The seat sling and belts of a walking exoskeleton hang from metal plates at the user's hips. A plastic side panel lies between strap and plate. This part carries each strap's pull past the panel.

- Layers from the user's side: two of 2 mm webbing, then 3 mm of plastic, then the plate. Webbing and plastic have 13.2 mm holes.
- An M5 countersunk screw (head 11.2 mm) goes in from the user's side and fastens to the plate.
- Sling: 68 kg on four fixings, about 170 N each, and up to twice that in a jolt, across the screw.
- The plastic must not carry the pull or be squeezed.
- The user sits against it through a pad: nothing hard may stand out.
- 160 a year.

The eyelet is a flanged bush that stands on the plate, so the screw tightens metal on metal and the panel stays loose round it. Under the flange the body is 7 mm long, exactly the webbing and plastic together.

The body is 13 mm across, for two reasons. It spreads the pull over the webbing: 340 N on 13 × 4 mm is 6.5 MPa. It also leaves room for the screw's head, whose countersink is 2.85 mm deep and runs through the 1.5 mm flange into the body. Just under the flange there are still 2.4 mm of wall round it. The head ends flush, so only the thin flange lies over the strap.

The flange is 22 mm wide, overlapping the hole by 4.4 mm all round. I turn it from 6061 bar and anodise it, so that it doesn't stain the webbing.

CAD program (CadQuery, mm):

```python
"""Harness eyelet. Passes through a strap's doubled end and the plastic side panel, and is screwed down on the harness plate; the screw's head lies flush in its flange."""

import cadquery as cq

CLEAR = {3: 3.4, 4: 4.5, 5: 5.5, 6: 6.6, 8: 8.4}
SINK = {4: 9, 5: 11.2, 6: 13.5, 8: 18}  # ISO 10642
BACKREST_T = 3
WEBBING_T = 2
EYELET_D = 13
EYELET_FLANGE_D = 22
STRAP_BUSH_FLANGE = 1.5
EYELET_L = BACKREST_T + 2 * WEBBING_T + STRAP_BUSH_FLANGE

EYELET_PROFILE = [(EYELET_D, EYELET_L), (EYELET_D, STRAP_BUSH_FLANGE), (EYELET_FLANGE_D, STRAP_BUSH_FLANGE)]
profile = [(CLEAR[5], EYELET_L), *EYELET_PROFILE, (EYELET_FLANGE_D, 0), (SINK[5], 0), (CLEAR[5], (SINK[5] - CLEAR[5]) / 2)]

result = (
    cq.Workplane("XZ")
    .polyline([(d / 2, z) for d, z in profile])
    .close()
    .revolve(360, (0, 0, 0), (0, 1, 0))
)
```
